Behind each outrigger of a boat, a plywood rib carries a corner of the solar deck. This part ties the rib's root to the outrigger's transom.

1. The transom is 9 mm plywood. The rib is 12 mm plywood, stands at 90 degrees to it and butts against its after face.
2. The rib is 100 mm high at the root, with the deck bonded along its top. The deck takes the pull of the overhang.
3. The part holds the root in place and carries the corner's weight: 40 N, taken three times for waves, so 120 N downward.
4. Both sides of the rib can be reached. The transom's inner face can be reached only until the outrigger's deck is bonded on; no hatch opens behind it.
5. The joint to the rib is undone with hand tools when the boat goes on the road.
6. Salt spray.
7. Two a year, one for each side; one shape should serve both.

Two panels meet at a right angle and the load is only 120 N, so a length of stock angle does the job. It is sawn from 40 x 40 x 4 mm 6061, drilled, tumbled and anodised against the spray. Bending or milling would add work and no function.

The 70 mm length fits within the rib's 100 mm root. Each leg has two 6.6 mm holes for M6 bolts, 44 mm apart, so neither panel can pivot on a single bolt. They sit 25 mm from the corner, where the heads on one leg clear those on the other, and 13 mm from the sawn ends. Through-bolts suit plywood that is taken apart repeatedly, since wood threads would wear. The two in the transom go in before the outrigger's deck is bonded on, and stay there; their nuts are self-locking, as nobody can tighten them later.

The hole pattern is the same on both legs and symmetrical in height, so the same piece fits port and starboard.

The part in FreeCAD (millimetres):

```python
"""Tail bracket."""

import FreeCAD as App
import Part
from FreeCAD import Vector

TAIL_BRACKET = (40, 4, 70)
TAIL_BOLT = (25, 22)
SIDES = (1, -1)
X = Vector(1, 0, 0)
Y = Vector(0, 1, 0)


def drilled(shape, places, d, depth):
    return shape.cut([Part.makeCylinder(d / 2, depth, point, way * -1) for point, way in places])


def tail_bolt_places(leg):
    """On the inside of a tail bracket's leg along x (0) or along y (1)."""
    (out, rise), wall = TAIL_BOLT, TAIL_BRACKET[1]
    return [(Vector(wall, out, s * rise), X) if leg else (Vector(out, wall, s * rise), Y) for s in SIDES]


leg, wall, long = TAIL_BRACKET
corner = Vector(0, 0, -long / 2)
bracket = Part.makeBox(leg, wall, long, corner)
bracket = bracket.fuse(Part.makeBox(wall, leg, long, corner)).removeSplitter()
bracket = drilled(bracket, tail_bolt_places(0) + tail_bolt_places(1), 6.6, wall)

result = bracket
Part.show(result)
```
